- Seats a silicone cushion that stops a transformer's core from sliding lengthways in transport.
- The cushion is 30 x 480 x 8 mm with 10 mm corner radii, and stands upright. It must not creep sideways.
- Between the end frame's inner face and the core's facing board there are 15 mm. A shim of 3 mm nominal, picked from 0 to 6, lies behind the sleeper; the cushion just touches the core.
- The cushion's centreline is 122 mm from the frame's middle. The frame's flat ends 150 mm from the middle, where its fold begins.
- Load: 8 kN, half of a 1600 kg core at 1 g.
- Insulating; class F heat.
- Yearly need: 600.

The stack fixes the thickness. Of the 15 mm, 3 go to the shim and 6 to the part of the cushion that stands proud, which leaves 6 for the sleeper. GPO-3 laminate insulates, stands the heat and costs less than glass-epoxy cloth laminate. At 8 kN on 30 x 480 mm it sees only 0.56 MPa.

It is sawn from bar to 45 x 495 mm, and a pocket 2 mm deep is routed into it. The pocket is 31 x 481 with 10.5 mm corners, so the cushion drops in with 0.5 mm all round. The rim, 7 mm wide, keeps it from creeping, and 4 mm of floor remain. The 6 mm of cushion above the rim are free to give under a jolt.

Its outer edge lies 144.5 mm from the frame's middle. That is flat on the plate and close to the fold, where the frame is stiff.

CAD program (OpenSCAD, mm):

```openscad
// End sleeper. Stops the core lengthwise in transport, next to the end frame's folds.
// Drawn lying about its own middle: its back, toward the shim, is on z = 0, the pocket faces the core along +z, and y runs up the frame.

$fn = 96;

PLATE = 5;
FRAME_X = 980;
PITCH = 540;
BUILD = 108;
LOOP_GAP = 10;
IRON_X = BUILD + LOOP_GAP / 2;
NARROW_WINDOW = 196;
NARROW_X = PITCH + IRON_X + NARROW_WINDOW / 2;
CORE_X = NARROW_X + NARROW_WINDOW / 2 + BUILD;
BOARD_T = 3;
SLEEPER_RIM = 7.5;
SLEEPER_POCKET = 2;
POCKET_PLAY = 0.5;
END_PAD = [30, 480];
CORE_PAD_T = 8;
CORE_PAD_R = 10;
CORE_PAD_PROUD = CORE_PAD_T - SLEEPER_POCKET;
SHIM_T = 3;  // each shim is picked from 0 to 6, in steps of 0.5, once the laced core is measured: its cushion just touches
END_SLEEPER_H = FRAME_X - PLATE - CORE_X - BOARD_T - CORE_PAD_PROUD - SHIM_T;
eps = 0.01;

module rounded_rectangle(size, r) {
    offset(r = r)
        square([size[0] - 2 * r, size[1] - 2 * r], center = true);
}

module end_sleeper(pad, height) {
    difference() {
        translate([-pad[0] / 2 - SLEEPER_RIM, -pad[1] / 2 - SLEEPER_RIM, 0])
            cube([pad[0] + 2 * SLEEPER_RIM, pad[1] + 2 * SLEEPER_RIM, height]);
        translate([0, 0, height - SLEEPER_POCKET])
            linear_extrude(SLEEPER_POCKET + eps)
                rounded_rectangle([pad[0] + 2 * POCKET_PLAY, pad[1] + 2 * POCKET_PLAY], CORE_PAD_R + POCKET_PLAY);
    }
}

end_sleeper(END_PAD, END_SLEEPER_H);
```
